- Side wall for the middle bay of a quadcopter, used left and right: 4,000 a year from one tool.
- Floor and deck are 30 mm apart. Two standoffs, 5 mm across, stand 68 mm apart at the ends of the bay.
- Both plates have slots 2.85 mm wide and 6.55 mm long, 27.4 mm either side of the bay's middle. The floor is 3 mm thick, the deck 2 mm.
- A circuit board's edge lies in the wall's plane over 24 mm either side of the middle, 5 to 6.5 mm above the floor. Six 2.2 mm motor leads come in just above it, within the same width.
- A USB plug must reach a second board from outside, up to 18 mm above the floor.
- A battery strap, 20 x 1.5 mm, passes through close under the deck, 16.5 mm behind the middle. It holds a 0.8 kg pack.
- The wall must stand by itself until the deck goes on. Outdoor use.

One tool for both sides means a cover that is the same end to end. It is 62 mm long, 29.7 mm high and 2.5 mm thick, with 0.5 mm to each standoff, moulded in PA6-GF30 with 1° of draft.

A window open at the bottom, 49 mm wide and 18.3 mm high, clears the board's edge, leads and plug, and lets the cover drop over wires already soldered. Above it are two slots, 26 x 5.5 mm. The strap uses the rear one, and symmetry puts a slot there on either side. The bar above the slot is backed by the deck when the strap pulls.

The lower tabs are 2.8 mm long and carry small ribs that make them 2.95 mm thick in a 2.85 mm slot. The ribs crush by 0.1 mm and hold the cover upright. The upper tabs are 1.8 mm long, so they stay below the deck's top, and are bevelled to lead its slots on.

CAD program (build123d, mm):

```python
"""Middle cover, lying on its inner face: x runs along the bay from its middle, y up from half the cover's height (14.85 above the floor), z outward."""

from build123d import *

POST_D = 5
NOSE_POST_Y, ARM_POST_Y, TAIL_POST_Y = -92, 34, 109
POST_YS = (NOSE_POST_Y, -ARM_POST_Y, ARM_POST_Y, TAIL_POST_Y)
TAB_PLAY = 0.35
COVER_T, COVER_H, COVER_GAP, DRAFT = 2.5, 29.7, 0.5, 1
LOUVRE_H, LOUVRE_PITCH, LOUVRE_END, LOUVRE_R = 5.5, 9.5, 5, 1
TAB_L, TAB_H, LOWER_TAB_H, TAB_IN, TAB_ROOT, TAB_LEAD = 3, 1.8, 2.8, 3.6, 0.7, 0.8
RIB_W, RIB_CRUSH = 0.7, 0.05  # crush ribs on both faces of the lower tabs
WINDOW_LEG, WINDOW_TOP = 6.4, 3.5
COVERS = [((a + b) / 2, b - a - POST_D - 2 * COVER_GAP) for a, b in zip(POST_YS, POST_YS[1:])]  # middle, length


def outline(corners):
    """A face from corners (x, y, radius)."""
    with BuildSketch() as sketch:
        Polygon(*[c[:2] for c in corners], align=None)
        for radius in sorted({c[2] for c in corners} - {0}):
            fillet([sketch.vertices().sort_by_distance((x, y, 0))[0] for x, y, r in corners if r == radius], radius)
    return sketch.sketch


def both_sides(half):
    return [*half, *[(-x, y, r) for x, y, r in reversed(half)]]


def cover_outline(length, window=False):
    """A side cover with two tabs on each long edge; the middle one is open below, for motor leads and USB plug."""
    end, top, tab = length / 2, COVER_H / 2, length / 2 - TAB_IN
    edge = lambda high: [(end, top, 0.5), (tab + TAB_L / 2, top, TAB_ROOT), (tab + TAB_L / 2, top + high, 0.5), (tab - TAB_L / 2, top + high, 0.5), (tab - TAB_L / 2, top, TAB_ROOT)]
    upper, lower = edge(TAB_H), [(x, -y, r) for x, y, r in reversed(edge(LOWER_TAB_H))]
    if window:
        lower = [(end - WINDOW_LEG, WINDOW_TOP, 3), (end - WINDOW_LEG, -top, 0.5), *lower]
    return outline(both_sides(lower + upper))


def cover_louvres(length, window=False):
    with BuildSketch() as sketch:
        if window:
            with Locations((0, LOUVRE_PITCH)), GridLocations(length / 2 - 2, 0, 2, 1):
                RectangleRounded(length / 2 - LOUVRE_END, LOUVRE_H, LOUVRE_R)
        else:
            with GridLocations(0, LOUVRE_PITCH, 1, 3):
                RectangleRounded(length - 2 * LOUVRE_END, LOUVRE_H, LOUVRE_R)
    return sketch.sketch


def drafted(sketch):
    with BuildPart() as slab:
        extrude(sketch, COVER_T)
        draft(slab.faces().filter_by(Plane.XY, reverse=True), Plane.XY, DRAFT)
    return slab.part


def tab_bevels(length):
    """What is cut from each face of the upper tabs, so that they lead the deck's slots on."""
    with BuildPart() as bevels:
        with BuildSketch(), Locations((0, COVER_H / 2 + TAB_H - TAB_LEAD)), GridLocations(length - 2 * TAB_IN, 0, 2, 1):
            Rectangle(TAB_L + 4 * TAB_LEAD, 4 * TAB_LEAD, align=(Align.CENTER, Align.MIN))
        extrude(amount=TAB_LEAD + 0.1, taper=45)
    return bevels.part


def cover_blank(length, window=False):
    """A cover without its louvres. Ribs with sloping ends hold the lower tabs tight in the floor, so that it stands upright by itself."""
    with BuildPart() as panel:
        add(drafted(cover_outline(length, window)))
        bevels = add(tab_bevels(length), mode=Mode.SUBTRACT)
        mirror(bevels, Plane.XY.offset(COVER_T / 2), mode=Mode.SUBTRACT)
        with BuildSketch(Plane.XY.offset(COVER_T)), Locations((0, -(COVER_H + LOWER_TAB_H) / 2)), GridLocations(length - 2 * TAB_IN, 0, 2, 1):
            Rectangle(RIB_W, LOWER_TAB_H - 0.2)
        ribs = extrude(amount=TAB_PLAY / 2 + RIB_CRUSH, taper=45)
        mirror(ribs, Plane.XY.offset(COVER_T / 2))
    return panel.part


length = COVERS[1][1]
window = True

with BuildPart() as panel:
    add(cover_blank(length, window))
    for louvre in cover_louvres(length, window).faces():
        add(drafted(louvre), mode=Mode.SUBTRACT)

result = panel.part
```
